Track wheels on a small robot vehicle are each built from two identical side faces, held apart by pillars. This part is one such face; with forty in a vehicle, 40,000 are needed a year.

- The plastic track runs on its edge, 23.5 mm from the axis.
- A hub with a 10.9 mm spigot, 2.55 mm long, centres it. The spigot must not stand more than 0.1 mm proud.
- Three pillars with M3 threads, equally spaced on a 19 mm circle, carry it.
- Track guides pass close to its inner face, so that face must be flat and smooth out to the edge.
- It takes up to 68 N, half of the wheel's worst load.
- At most 9 g each, since the number multiplies every gram.

Forty thousand flat, identical pieces a year are work for a press. The disc is pierced and blanked from 2.5 mm 5052 aluminium strip, tumbled to take off the burrs and anodised. The thickness matches the spigot, which stands 0.05 mm proud.

The disc is 47 mm across with an 11 mm centre hole. Without windows it would weigh 10.8 g. Three windows between radii of 11.5 and 18.5 mm, each 72 degrees wide, bring it to 8.2 g. They lie between the screw holes, so each pillar stands at the foot of a spoke, and the rim keeps 5 mm of width under the track.

The narrowest bridge of any length, between a 3.2 mm screw hole and the centre hole, is 2.4 mm. That is about the sheet's thickness, which a piercing punch can leave without tearing. Window corners are rounded to 1.3 mm. One spoke carries a 3 mm index hole.

The model, in FreeCAD:

```python
"""Wheel disc."""

import math
import FreeCAD as App
import Part
from FreeCAD import Vector

SHEET = 2.5
M3_HOLE = 3.2
WHEEL_D = 47
WHEEL_BOLT_R = 9.5
WHEEL_WINDOW = (11.5, 18.5, 72)
INDEX_R, INDEX_D, WINDOW_CORNER = 17, 3, 1.3
SPIGOT_HOLE = 11

Z = Vector(0, 0, 1)


def polar(r, degrees):
    return Vector(r * math.cos(math.radians(degrees)), r * math.sin(math.radians(degrees)), 0)


def disc_openings(bolt_r, window):
    """Three screw holes, three windows between them, and the index hole that lines a pair of discs up."""
    inner, outer, angle = window
    a, b = polar(inner, -angle / 2), polar(outer, -angle / 2)
    c, d = polar(outer, angle / 2), polar(inner, angle / 2)
    outline = Part.Wire([
        Part.LineSegment(a, b).toShape(),
        Part.Arc(b, polar(outer, 0), c).toShape(),
        Part.LineSegment(c, d).toShape(),
        Part.Arc(d, polar(inner, 0), a).toShape(),
    ])
    pane = Part.Face(outline).extrude(Vector(0, 0, SHEET))
    pane = pane.makeFillet(WINDOW_CORNER, [e for e in pane.Edges if e.BoundBox.ZLength > SHEET / 2])

    openings = [pane.rotated(Vector(0, 0, 0), Z, turn) for turn in (0, 120, 240)]
    openings += [Part.makeCylinder(M3_HOLE / 2, SHEET, polar(bolt_r, turn)) for turn in (60, 180, 300)]
    openings.append(Part.makeCylinder(INDEX_D / 2, SHEET, Vector(-INDEX_R, 0, 0)))
    return openings


openings = disc_openings(WHEEL_BOLT_R, WHEEL_WINDOW)
disc = Part.makeCylinder(WHEEL_D / 2, SHEET)
disc = disc.cut(Part.makeCylinder(SPIGOT_HOLE / 2, SHEET))
for opening in openings:
    disc = disc.cut(opening)

result = disc
Part.show(result)
```
